At the rear of the hood of an 18-colour dosing machine there's an opening, 972 mm wide and 396 mm high, that gives access to regulators and tubing. I need the plate that covers it and carries the connections, 100 a year.

Take the centre of the opening as datum. The hood has M4 nuts at x 0, 211 mm above and below, and at x ±500, 197 above and 211 below. The plate carries 18 air shut-offs with M12 stems, 17 mm nuts and 24 mm sliding sleeves that are worked by finger, in a row 106 mm up. They weigh about 60 g each. Their tubes leave downward, 56 mm below the row, for the pots behind the hood. Three USB sockets snap into 35 × 15 mm cut-outs at datum height, at x 151, 242 and 333, and are made for 1.5 mm sheet.

A fitter takes the plate off with everything still attached, so keep the weight down. The hood's rear face is 1,060 mm wide.

The snap-in sockets fix the thickness at 1.5 mm, and that also keeps the weight near 5.4 kg. The plate is flat DC01, laser cut and powder coated. It has no bends, so every hole is cut in one pass.

At 1,024 × 448 mm it laps the opening by 26 mm all round. That covers the six screws, which get 4.5 mm holes, and stays 18 mm inside the hood's edges.

The 18 shut-offs stand in 12.5 mm holes at 55 mm pitch. Between 24 mm sleeves that leaves 31 mm for a finger. The row is 935 mm long, so the end nuts still clear the side of the opening by about 9 mm and the plate can be drawn off with them on. In all, the shut-offs weigh little more than 1 kg, which the sheet carries without ribs. The three socket cut-outs have 1 mm corners and lie well below the row, about 42 mm under the ends of the shut-offs. The air tubes hang on down past them, though, and those at x 137.5 and 247.5 come down almost in front of two sockets, so these two tubes must be tied aside to leave room for the plugs.

CAD program (FreeCAD, mm):

```python
"""Back plate. The brief's datum, the middle of the opening, lies at x 0, y 470, z 1299.

z points up and y to the rear, away from the operator; seen from behind, x runs to the left."""

import FreeCAD as App
import Part
from FreeCAD import Vector

REAR = Vector(0, 1, 0)
COLOURS = 18
THIN = 1.5
CLEAR = {3: 3.4, 4: 4.5, 5: 5.5, 6: 6.6, 8: 9, 10: 11}  # ISO 273 clearance holes
HOOD_Y1 = 470
ROW = [k - (COLOURS - 1) / 2 for k in range(COLOURS)]
BACK_W = 512
BACK_Z0 = 1075
BACK_Z1 = 1523
BACK_SCREWS = [(x, z) for x in (-500, 0, 500) for z in (BACK_Z0 + 13, BACK_Z1 - (27 if x else 13))]
OUTLETS, DATA_SLOTS, DATA_CUTOUT = [(k * 55, 1405) for k in ROW], [(x, 1299) for x in (151, 242, 333)], (35, 15)


def pins(spots, way, d, length):
    return [Part.makeCylinder(d / 2, length, spot, way) for spot in spots]


def pads(spots, w, h, r, depth):
    """Like rectangles with corner radius r, centred on the spots in x and z and extruded to the rear."""
    shapes = []
    for spot in spots:
        box = Part.makeBox(w, depth, h, spot - Vector(w / 2, 0, h / 2))
        corners = [e for e in box.Edges if abs(e.tangentAt(e.FirstParameter).y) > 0.9]
        shapes.append(box.makeFillet(r, corners))
    return shapes


def at_y(y, spots):
    return [Vector(x, y, z) for x, z in spots]


plate = pads(at_y(HOOD_Y1, [(0, (BACK_Z0 + BACK_Z1) / 2)]), 2 * BACK_W, BACK_Z1 - BACK_Z0, 2, THIN)[0]
plate = plate.cut(pads(at_y(HOOD_Y1, DATA_SLOTS), *DATA_CUTOUT, 1, THIN))
plate = plate.cut(pins(at_y(HOOD_Y1, OUTLETS), REAR, 12.5, THIN))
plate = plate.cut(pins(at_y(HOOD_Y1, BACK_SCREWS), REAR, CLEAR[4], THIN))

result = plate
Part.show(result)
```
